- Leads a 2 mm wire rope from a sliding glass pane over to its counterweight.
- Datum: pulley axis and the plane of the rope. The two hanging strands are 50 mm apart, centre to centre.
- It turns on a 608 ball bearing (8 x 22 x 7 mm) on a fixed M8 stud. On one side a 12 mm spacer ends 3 mm from the rope's plane and bears on the inner ring. On the other an M8 lock nut, 15 mm across its corners, holds the ring.
- A fixed hood passes 28.2 mm above the axis; the rope must not climb out below it.
- Free width: 18 mm from the rope's plane on the spacer's side, 22 mm on the nut's.
- Load: 50 N in each strand, 100 N on the axis, with jerks when the pane meets a stop.
- One stroke is 310 mm of rope, many times a day. It should run quietly and without oil.
- 10 to 35 °C, dry. 1600 a year.

Strands 50 mm apart fix the pitch diameter at 50 mm. A stroke of 310 mm is then only two turns. At 1600 a year I turn the pulley from acetal bar, which needs no mould. Acetal runs quietly, is gentle on the wire and does not rust.

The groove is 3 mm wide with a round bottom at 48 mm diameter, so the 2 mm rope lies free at the right pitch. The rim is 54 mm. It stands 1 mm above the rope and leaves 1.2 mm under the hood, less than the rope's thickness.

The bearing sits in a 21.92 mm bore, 0.08 mm under its size. Acetal relaxes under a lasting press fit, so the bearing is also held between a shoulder and a circlip in a 23 mm groove. The rope's plane falls within the bearing's width, so the load does not tip the pulley.

The bore through the shoulder is 19 mm and clears the nut's corners by 2 mm. At 12 mm the pulley is wide enough for shoulder, bearing and circlip.

The model, in FreeCAD:

```python
"""Pulley."""

import FreeCAD as App
import Part
from FreeCAD import Vector

ROPE = 2
PULLEY_PITCH = 50
PULLEY_RIM = 54
PULLEY_W = 12
BEARING_D = 22
BEARING_W = 7
BEARING_FACE = 3  # from the rope's plane to the spacer
CIRCLIP_D, CIRCLIP_SLOT = 23, 1.1  # groove for DIN 472 22 x 1
PULLEY_SEAT, PULLEY_BORE, GROOVE_W = BEARING_D - 0.08, 19, ROPE + 1  # the seat is a press fit

pulley = Part.makeCylinder(PULLEY_RIM / 2, PULLEY_W, Vector(0, 0, -PULLEY_W / 2))

# rope groove, with a round bottom
r = GROOVE_W / 2
x_bottom = (PULLEY_PITCH - ROPE) / 2
x_open = PULLEY_RIM / 2 + 1
lower, upper = Vector(x_bottom + r, 0, -r), Vector(x_bottom + r, 0, r)
bottom = Part.Arc(lower, Vector(x_bottom, 0, 0), upper).toShape()
sides = Part.makePolygon([upper, Vector(x_open, 0, r), Vector(x_open, 0, -r), lower])
profile = Part.Face(Part.Wire([bottom] + sides.Edges))
groove = profile.revolve(Vector(0, 0, 0), Vector(0, 0, 1), 360)
pulley = pulley.cut(groove)

seat = Part.makeCylinder(PULLEY_SEAT / 2, PULLEY_W, Vector(0, 0, BEARING_FACE - BEARING_W))
pulley = pulley.cut(seat)

circlip = Part.makeCylinder(CIRCLIP_D / 2, CIRCLIP_SLOT, Vector(0, 0, BEARING_FACE))
pulley = pulley.cut(circlip)

bore = Part.makeCylinder(PULLEY_BORE / 2, 2 * PULLEY_W, Vector(0, 0, -PULLEY_W))
pulley = pulley.cut(bore)

result = pulley.removeSplitter()
Part.show(result)
```
